- The rating plate of a generator set's radiator. It carries six lines of text in 5 mm letters.
- Place: the flat floor of the radiator's steel side cover, which is 132 wide between its bends. Measured from the cover's middle, screw ends reach in to 56 on one side and heads to 60 on the other. The plate is centred 5 toward the screw ends.
- It must stay on and legible at 100 °C, with splashes of coolant and oil.
- No holes in the cover.
- 300 a year.

The plate has to outlast heat and coolant, so I choose metal over paper or plastic film. Aluminium 5052 doesn't rust and takes a lasting mark. It is stuck on, which keeps holes out of the cover.

Six lines at a pitch of 9 need 54, so 64 high leaves 5 above and below. A width of 80 holds a line of values and still ends 11 short of the screw ends, given that the plate sits 5 to that side.

At 1 mm it is stiff enough to lie flat on its adhesive and too thin to catch a sleeve. The corners are rounded to 3, because a sharp corner is where a stuck plate starts to lift. It is laser cut and then tumbled, so the edges are safe to wipe over.

The model, in build123d:

```python
"""Radiator plate, from its own middle, which lies 202 above the cover's middle and 5 toward the screw ends (+x).

Its stuck face is on y = 0, its text faces -y, and z is up.
"""

import math
from build123d import *

RADIATOR_PLATE_SIZE = (80, 64)
RADIATOR_PLATE_T = 1
WAY = {"X": (1, 0, 0), "Y": (0, 1, 0), "Z": (0, 0, 1)}


def outline(*corners):
    """A sketch through corners (u, v) or (u, v, radius)."""
    points, runs = [Vector(*c[:2]) for c in corners], []
    for k, (corner, point) in enumerate(zip(corners, points)):
        radius = corner[2] if len(corner) > 2 else 0
        if radius:
            back, on = (points[k - 1] - point).normalized(), (points[(k + 1) % len(points)] - point).normalized()
            half = math.acos(back.dot(on)) / 2
            reach, crown = radius / math.tan(half), radius / math.sin(half) - radius
            runs.append((point + back * reach, point + (back + on).normalized() * crown, point + on * reach))
        else:
            runs.append((point,))
    edges = []
    for run, following in zip(runs, runs[1:] + runs[:1]):
        if len(run) == 3:
            edges.append(Edge.make_three_point_arc(*run))
        if (following[0] - run[-1]).length > 1e-6:
            edges.append(Edge.make_line(run[-1], following[0]))
    return Face(Wire(edges))


def rect(u0, u1, v0, v1, radius=0):
    return outline((u0, v0, radius), (u1, v0, radius), (u1, v1, radius), (u0, v1, radius))


def oblong(size, at=(0, 0), radius=0, grow=0):
    u, v = size[0] / 2 + grow, size[1] / 2 + grow
    return rect(at[0] - u, at[0] + u, at[1] - v, at[1] + v, radius)


def pad(axis, start, end, *sketches, mode=Mode.ADD):
    """Extrudes along an axis; sketches are in (y, z), (x, z) or (x, y)."""
    low = min(start, end)
    plane = {"X": Plane.YZ.offset(low), "Y": Plane.XZ.offset(-low), "Z": Plane.XY.offset(low)}[axis]
    extrude([plane * s for s in sketches], amount=abs(end - start), dir=WAY[axis], mode=mode)


def cut(axis, start, end, *sketches):
    pad(axis, start, end, *sketches, mode=Mode.SUBTRACT)


def flat(axis, start, end, sketch, *holes):
    """A piece of one outline, with its holes."""
    with BuildPart() as part:
        pad(axis, start, end, sketch)
        if holes:
            cut(axis, start, end, *holes)
    return part.part


result = flat('Y', -RADIATOR_PLATE_T, 0, oblong(RADIATOR_PLATE_SIZE, radius=3))
```
